- The crossbeam of a lift that raises one end of a pallet stack.
- Datum: the beam's centre, at its underside. u points toward the stack, y along the beam, z up.
- Cylinder: its 50 mm rod eye enters from above at the centre. The eye's pin lies along u at z = 35 mm, in two 25 mm bushes whose heads seat 80 mm apart.
- Guide rods: 30 mm, vertical, at u = -15 and y = ±110 mm, with 50 mm bush tubes on top.
- Pawl bearings: welded below at y = ±370 mm.
- Pawl release: a guide through the beam at u = -15, y = 165 mm, 29 mm across below and 32 mm above. Its mount needs two M5 threads at u = 10, y = 153 and 177 mm.
- Shields on top reach y = ±476 mm, with M5 screws at u = -10, y = ±217, ±307 and ±397 mm.
- Load: 1.84 kN down at each pawl, 100 mm out in u.
- 12 a year.

A closed tube does three jobs here. It holds the eye's pin on both sides, houses the release guide and resists the twist from pawls that load it 100 mm off centre.

The stock is 80 x 80 x 5 mm S235, sawn to 944 mm so that it runs out under the shields. The 80 mm width matches the bush seats. Inside, the 50 mm eye clears the bottom wall by 5 mm.

The centre is the weak section. A 56 mm hole in the top lets the eye in, and 25 mm holes cross the sides. The moment is 1.84 kN x 370 mm = 681 N m, which gives roughly 42 MPa there.

Holes of 38 mm give the 30 mm rods 4 mm all round, so only the bush tubes guide them. The M5 threads are cut straight into the 5 mm wall.

The part in build123d (millimetres):

```python
"""Inner beam."""

from functools import cache
from build123d import *

X = (1, 0, 0)
Y = (0, 1, 0)
Z = (0, 0, 1)
NY = (0, -1, 0)
SIDES = (-1, 1)  # both ways from the beam's centre
BEAM = 80
BEAM_WALL = 5
BEAM_Z = 770
BEAM_HALF = (239, 472)
EYE_Z = 805
ROD_U = -15
ROD_Y = 110
RELEASE_Y = 165
FORK_GUIDE_D = (29, 32)
MOUNT_SCREWS = ((25, -12), (25, 12))
SHIELD_Y = (138, 476)
SHIELD_SCREWS = (-90, 0, 90)


def at(p, z=Z, x=None):
    return Location(Plane(tuple(p), x_dir=x or (X if abs(z[0]) < 0.9 else Y), z_dir=z))


def pegs(d, points, along, length, mode=Mode.ADD):
    with Locations(*[at(p, along) for p in points]):
        Cylinder(d / 2, length, align=(Align.CENTER, Align.CENTER, Align.MIN), mode=mode)


def holes(d, points, along, depth):
    pegs(d, points, along, depth, Mode.SUBTRACT)


def tube(w, h, wall, length):
    """Hollow section, EN 10219, along z."""
    with BuildPart() as p:
        with BuildSketch():
            RectangleRounded(w, h, 2 * wall)
            RectangleRounded(w - 2 * wall, h - 2 * wall, wall, mode=Mode.SUBTRACT)
        extrude(amount=length)
    return p.part


def lift_beam(half):
    """Along z, with its top toward +y. The origin is the middle of the section at the end where the brief's y = half; x is u, and z runs against the brief's y."""
    with BuildPart() as p:
        add(tube(BEAM, BEAM, BEAM_WALL, 2 * half))
        holes(38, [(ROD_U, BEAM / 2, half + s * ROD_Y) for s in SIDES], NY, BEAM)
        holes(56, [(0, BEAM / 2, half)], NY, BEAM_WALL + 1)
        for d, depth in zip(FORK_GUIDE_D, (BEAM, BEAM_WALL + 1)):
            holes(d, [(ROD_U, BEAM / 2, half - RELEASE_Y)], NY, depth)
        holes(5, [(ROD_U + u, BEAM / 2, half - RELEASE_Y - y) for u, y in MOUNT_SCREWS], NY, BEAM_WALL)
        holes(25, [(-BEAM / 2, EYE_Z - BEAM_Z - BEAM / 2, half)], X, BEAM)
    return p.part


@cache
def make_inner_beam():
    with BuildPart() as p:
        add(lift_beam(BEAM_HALF[1]))
        holes(5, [(-10, BEAM / 2, BEAM_HALF[1] + s * sum(SHIELD_Y) / 2 + y) for s in SIDES for y in SHIELD_SCREWS], NY, BEAM_WALL)
    return p.part


result = make_inner_beam()
```
